Design the swinging arm for a floor robot's left drive wheel, 100,000 a year. Datum: pivot axis at the motor's face; x toward the axle, z outward.

- Motor on the pivot, behind z = 0: 24.4 × 30.8, boss 6.4, two M2.5 threads 17 apart, 3 deep.
- Pivot seat: bore 28.2, z −22 to −24.
- Gear pins, 2 mm, at x 12.25, 24.5 and 36.75, gears up to 18.7 across. Axle at x 55.15, gear 28.2 across, two bushes 5 × 9 × 5.
- A cover with the other pivot meets you at z 9.5.
- Tyre: 68 across, z −20 to −1.5; its hub is open round the axle to z −7.2.
- Spring: 22 N, 20 from the pivot, 119° from x, at z 5.5.

The arm swings 30°. Raised, it rests against a rib 17.5 above the axle while the wheel carries 18 N. Hanging 44° down, it meets an upright stop 8.1 behind the pivot and presses a switch lever in that plane, z 10 outward. Keep hair out and grease in.

Gear centres must hold under load beside a warm motor, so I mould the case in PA6-GF30, parted at the cover's seam.

The motor sits in a barrel that is also the pivot journal. It starts at 28.4 mm and its draft brings it to about 27.9 in the 28.2 seat. Pads 2.3 thick under the motor screws let an M2.5 × 5 enter 2.7 of the 3 mm allowed.

The tyre's middle hangs 6.25 mm beyond the middle of the inner bush. I reach into the hub to z −7 and set the bushes 14.4 apart. The inner one then carries 18 × 20.65 / 14.4 = 26 N, about 1 MPa.

Walls are 1.7 and the floor 2 mm. The drum round the axle has a 17.5 radius, which meets the rib.

The spring's horn is a wedge with 15° flanks, so its rear flank stands upright and lies flat on the stop when the arm hangs. Its root widens to z 13 to work the switch.

The part in FreeCAD (millimetres):

```python
"""Left gear case."""

import math
import FreeCAD as App
import Part
from FreeCAD import Vector

DRAFT, LEAST_DRAFT = 1.0, 0.6
SMALL_BOSS = 4.8
SMALL_PILOT = 1.75
PRESS, LAND = 0.08, 2.8  # interference of the sintered bronze bushes in plastic, and the length that grips
PIN_PLAY = 0.04
FINE, COARSE = 0.5, 0.8
PINION, WHEEL_GEAR, LAST_PINION, OUTPUT_GEAR = 13, 36, 12, 34
FINE_STEP = FINE * (PINION + WHEEL_GEAR) / 2
COARSE_STEP = COARSE * (LAST_PINION + OUTPUT_GEAR) / 2
FIRST_FACE = 2.4
SECOND_FACE = 4.2
FIRST_STEP, SECOND_STEP = FIRST_FACE + 0.4, SECOND_FACE + 0.5
GEAR_PIN = 2
ARM_X = 129
ARM_DROP = 44
ARM_SWING = 30
ARM_SHAFTS = [FINE_STEP * k for k in (1, 2, 3)]
ARM_LENGTH = ARM_SHAFTS[-1] + COARSE_STEP
DRUM_R, WAIST_R, ARM_SEAM, ARM_WIDTH = 17.5, 11.9, 9.5, 19
FIRST_LEVEL = 2.3
ARM_SCREWS = [(-9.5, 0), (30, 13.7), (30, -13.7)]
BARREL_D = 28.4
BARREL_LENGTH = 25
HORN_LENGTH, HORN_EYE, HORN_THICK, HORN_LEAN = 20, 3, 3.5, ARM_SWING / 2  # a wedge, whose rear flank stands upright while the wheel hangs out
HORN_SHOULDER, HORN_OUTER_X = 18, 142  # its wide root works the drop switch
SPRING_X = 134.5


def polar(radius, angle, origin=(0, 0)):
    return origin[0] + radius * math.cos(math.radians(angle)), origin[1] + radius * math.sin(math.radians(angle))


def inset(z0, z1, draft):
    """How far the draft moves a side inward between z0 and z1."""
    return abs(z1 - z0) * math.tan(math.radians(draft))


def grown(points, grow):
    """Corners (x, y) or (x, y, radius) of a convex polygon, moved outward by grow: each as a point and its radius."""
    turning = sum(a[0] * b[1] - b[0] * a[1] for a, b in zip(points, points[1:] + points[:1]))
    points = points if turning > 0 else points[::-1]
    corners = []
    for before, here, after in zip(points[-1:] + points[:-1], points, points[1:] + points[:1]):
        coming = Vector(here[0] - before[0], here[1] - before[1], 0).normalize()
        going = Vector(after[0] - here[0], after[1] - here[1], 0).normalize()
        out = Vector(coming.y + going.y, -coming.x - going.x, 0) * (grow / (1 + coming.dot(going)))
        radius = here[2] + grow if len(here) > 2 else 0
        corners.append((Vector(here[0], here[1], 0) + out, radius))
    return corners


def outline(points, z0, z1, draft=DRAFT):
    """A polygon with rounded corners at z0, carried to z1 and narrowing by the draft."""
    wires = []
    for z, grow in ((z0, 0), (z1, -inset(z0, z1, draft))):
        corners = grown(points, grow)
        pieces = []  # the start and end of each corner, and its arc
        for i, (here, radius) in enumerate(corners):
            if not radius:
                pieces.append((here, here, None))
                continue
            back = (corners[i - 1][0] - here).normalize()
            ahead = (corners[(i + 1) % len(corners)][0] - here).normalize()
            half = back.getAngle(ahead) / 2
            start = here + back * (radius / math.tan(half))
            end = here + ahead * (radius / math.tan(half))
            middle = here + (back + ahead).normalize() * (radius / math.sin(half) - radius)
            pieces.append((start, end, Part.Arc(start, middle, end).toShape()))
        edges = []
        for (_, end, arc), (start, _, _) in zip(pieces, pieces[1:] + pieces[:1]):
            if arc:
                edges.append(arc)
            edges.append(Part.makeLine(end, start))
        wire = Part.Wire(edges)
        wire.translate(Vector(0, 0, z))
        wires.append(wire)
    return Part.makeLoft(wires, True, True)


def rect(x0, x1, y0, y1, z0, z1, draft=DRAFT):
    return outline([(x0, y0), (x1, y0), (x1, y1), (x0, y1)], z0, z1, draft)


def disc(d, spot, z0, z1, draft=DRAFT):
    """A disc at z0, carried to z1 and narrowing by the draft; a negative draft widens it."""
    base, way, height = Vector(spot[0], spot[1], z0), Vector(0, 0, z1 - z0), abs(z1 - z0)
    if not draft:
        return Part.makeCylinder(d / 2, height, base, way)
    return Part.makeCone(d / 2, d / 2 - inset(z0, z1, draft), height, base, way)


def link(a, ra, b, rb, z0, z1, draft=DRAFT):
    """Two circles and the tangents between them."""
    way = math.degrees(math.atan2(b[1] - a[1], b[0] - a[0]))
    spread = math.degrees(math.acos((ra - rb) / math.dist(a, b)))
    wires = []
    for z, less in ((z0, 0), (z1, inset(z0, z1, draft))):
        near = [Vector(*polar(ra - less, angle, a), z) for angle in (way + spread, way + 180, way - spread)]
        far = [Vector(*polar(rb - less, angle, b), z) for angle in (way - spread, way, way + spread)]
        wires.append(Part.Wire([
            Part.Arc(*near).toShape(),
            Part.makeLine(near[2], far[0]),
            Part.Arc(*far).toShape(),
            Part.makeLine(far[2], near[0]),
        ]))
    return Part.makeLoft(wires, True, True)


def pilots(d, spots, mouth, end):
    """Holes for thread-forming screws."""
    return [disc(d, spot, mouth, end, LEAST_DRAFT) for spot in spots]


def seat(d, spot, floor, mouth, lead_in=DRAFT, grip=LAND):
    """A press seat: a land without draft at the floor, and a lead-in from there to the mouth."""
    land = floor + math.copysign(grip, mouth - floor)
    return [disc(d, spot, floor, land, 0), disc(d, spot, land, mouth, -lead_in)]


def pin_seat(d, spot, mouth, floor):
    """A blind hole for a gear's pin, with a lead-in."""
    return [
        disc(d + PIN_PLAY, spot, mouth, floor, 0),
        disc(d + 0.8, spot, mouth, mouth + math.copysign(0.5, floor - mouth), 40),
    ]


AXLE = (ARM_LENGTH, 0)
ARM_LEVELS = [FIRST_LEVEL + rise for rise in (0, FIRST_STEP, 2 * FIRST_STEP, 2 * FIRST_STEP + SECOND_STEP)]
ARM_WALL = 1.7
BUSH_LEVELS = (-7, ARM_LEVELS[3] - 5.2)
MOTOR_370 = (24.4, 30.8, 2, 8, 6.4, 8.5, 2.5)  # can diameter and length, shaft and its length, boss, screws from the middle, thread
MOTOR_SCREW_SEAT = 2.3  # a screw M2.5 x 5 enters 2.7 of the 3 that the motors allow


def arm_plan(grow, z0, z1):
    waist = (ARM_SHAFTS[0], 0)
    motor_end = link((0, 0), BARREL_D / 2 + 0.2 + grow, waist, WAIST_R + 0.1 + grow, z0, z1)
    drum_end = link((33, 0), WAIST_R - 0.3 + grow, AXLE, DRUM_R + grow, z0, z1)
    middle = rect(waist[0], 38, -WAIST_R - grow, WAIST_R + grow, z0, z1)
    return motor_end.fuse([middle, drum_end]).removeSplitter()


def arm_lugs(z0, z1):
    return [link((x, y), 2.7, (x, y * 0.75), 2.9, z0, z1) for x, y in ARM_SCREWS[1:]]


def gear_case(side):
    """The swinging arm: it holds the motor in its barrel and the gears on their pins."""
    case = arm_plan(0, ARM_SEAM, 0).fuse(arm_lugs(ARM_SEAM, 0)).removeSplitter()
    case = case.fuse([
        disc(BARREL_D, (0, 0), 0, -BARREL_LENGTH, LEAST_DRAFT),
        disc(13, AXLE, 0.5, BUSH_LEVELS[0]),
    ]).removeSplitter()

    # the horn, with the spring's eye and a root that reaches over the cover
    turn, eye_face = -side * (90 + ARM_DROP - HORN_LEAN), SPRING_X - ARM_X + HORN_THICK / 2

    def flank(r):
        return r, HORN_EYE + (HORN_LENGTH - r) * math.tan(math.radians(HORN_LEAN))

    corners = [flank(11), (*flank(HORN_LENGTH + 2.9), 2)]
    corners += [(r, -w, *radius) for r, w, *radius in reversed(corners)]
    horn = outline(corners, ARM_SEAM, eye_face - HORN_THICK, LEAST_DRAFT)
    root = outline(corners, ARM_SEAM, HORN_OUTER_X - ARM_X, LEAST_DRAFT)
    root = root.cut(disc(BARREL_D + 1.2, (0, 0), ARM_SEAM, HORN_OUTER_X - ARM_X, -LEAST_DRAFT))
    horn = horn.fuse(root).removeSplitter()
    horn = horn.cut([
        rect(HORN_SHOULDER, 30, -10, 10, ARM_WIDTH, eye_face, LEAST_DRAFT),
        disc(2.6, (HORN_LENGTH, 0), 0, ARM_SEAM, 0),
    ])
    horn.rotate(Vector(0, 0, 0), Vector(0, 0, 1), turn)
    case = case.fuse(horn).removeSplitter()

    case = case.cut(arm_plan(-ARM_WALL, ARM_SEAM, 2))
    case = case.cut(disc(MOTOR_370[0] + 0.15, (0, 0), 0, -BARREL_LENGTH - 1, -LEAST_DRAFT))

    # bosses for pins, bushes and screws
    bosses, holes = [], []
    for x, level, foot in zip(ARM_SHAFTS, ARM_LEVELS, ARM_PIN_FEET):
        bosses.append(disc(4.8, (x, 0), 1, level - 0.1, LEAST_DRAFT))
        holes += pin_seat(GEAR_PIN, (x, 0), level - 0.1, foot)
    bosses.append(disc(13.2, AXLE, 1, BUSH_LEVELS[1] + 5, LEAST_DRAFT))
    holes += seat(9 - PRESS, AXLE, BUSH_LEVELS[0] + 5, BUSH_LEVELS[0])  # sintered bushes 5 x 9 x 5
    holes += seat(9 - PRESS, AXLE, BUSH_LEVELS[1], BUSH_LEVELS[1] + 5)
    holes.append(disc(7.6, AXLE, BUSH_LEVELS[1], BUSH_LEVELS[0] + 5))
    bosses.append(link(ARM_SCREWS[0], SMALL_BOSS / 2 + 0.1, (-11.8, 0), 2, 1, ARM_SEAM, LEAST_DRAFT))
    holes += pilots(SMALL_PILOT, ARM_SCREWS, ARM_SEAM, 2)
    holes.append(disc(MOTOR_370[4] + 0.1, (0, 0), -1, 3, 0))
    for y in (MOTOR_370[5], -MOTOR_370[5]):
        bosses.append(disc(5.2, (0, y), 1, MOTOR_SCREW_SEAT, 0))
        holes.append(disc(2.8, (0, y), -1, 3, 0))

    case = case.fuse(bosses).removeSplitter()
    for hole in holes:
        case = case.cut(hole)
    return case.removeSplitter()


ARM_PIN_FEET = (0, 0.8, 2.2)

result = gear_case(-1)
Part.show(result)
```
